- Keeps the copper off the end faces of a motor's stator teeth and holds the coil's layers while it is wound. Two a tooth, 24 teeth, 300 motors: 14,400 a year.
- Heights are from the core's end face, radii from the motor's axis.
- Tooth: 4 mm wide, 4.4 over its coating. Teeth stand 15 degrees apart, each with its own insulators.
- Coil: from radius 31.4 to 45.2, four layers of 0.68 mm wire. It turns over the tooth's end.
- At one end of the motor a circuit board, from radius 35.5 to 46.5, is bonded on at height 4.0. At the other a liner lies at 4.55.
- The rotor's magnets turn at radius 29.5.
- Winding up to 130 °C, impregnated with varnish.

At 14,400 a year this is a moulding, in flame-retardant PBT with 30% glass for the heat. One shape serves both ends of the tooth.

It is a saddle, 0.8 mm thick and 4.4 wide to match the coated tooth. Its long upper edges are rounded to 0.7 mm, so the wire doesn't bend over a sharp corner. A cheek at each end, 0.9 mm thick, stops the layers from slipping off. The cheeks are 4 mm high: the wire reaches 0.8 + 4 × 0.68 = 3.5 mm, and the board rests on the outer cheeks and not on copper.

The cheeks are 7.6 and 11.4 mm wide, which leaves at least 0.4 mm to the next tooth's. The inner one starts at radius 30.5, 1 mm clear of the magnets. The underside is flat and serves as the parting face, and the cheeks taper by 0.6 degrees to leave the mould.

CAD program (OpenSCAD, mm):

```openscad
// Tooth insulator. A saddle on the tooth's end, whose two cheeks hold the layers.

$fn = 96;

SHOE_X = 31.2;
YOKE_X = 45.4;
TOOTH_W = 4;
SLOT_COAT = 0.2;
COIL_IN = SHOE_X + SLOT_COAT;
COIL_OUT = YOKE_X - SLOT_COAT;
EYE_W = TOOTH_W + 2 * SLOT_COAT;
EYE_R = 0.7;
INSULATOR_T = 0.8;
CHEEK_T = 0.9;
CHEEK_H = 4;
CHEEK_WIDTHS = [7.6, 11.4];
CHEEK_TAPER = 0.6;

// Flat below, with its two upper edges rounded
module saddle_profile() {
    intersection() {
        translate([-EYE_W / 2, 0])
            square([EYE_W, INSULATOR_T]);
        offset(r = EYE_R) offset(delta = -EYE_R)
            translate([-EYE_W / 2, -2 * EYE_R])
                square([EYE_W, INSULATOR_T + 2 * EYE_R]);
    }
}

module saddle() {
    translate([COIL_IN - CHEEK_T / 2, 0, 0])
        rotate([90, 0, 90])
            linear_extrude(height = COIL_OUT - COIL_IN + CHEEK_T)
                saddle_profile();
}

// All four sides lean inwards by the taper
module cheek(width) {
    draft = 2 * CHEEK_H * tan(CHEEK_TAPER);
    linear_extrude(height = CHEEK_H, scale = [1 - draft / CHEEK_T, 1 - draft / width])
        square([CHEEK_T, width], center = true);
}

module insulator() {
    union() {
        saddle();
        translate([COIL_IN - CHEEK_T / 2, 0, 0])
            cheek(CHEEK_WIDTHS[0]);
        translate([COIL_OUT + CHEEK_T / 2, 0, 0])
            cheek(CHEEK_WIDTHS[1]);
    }
}

insulator();
```
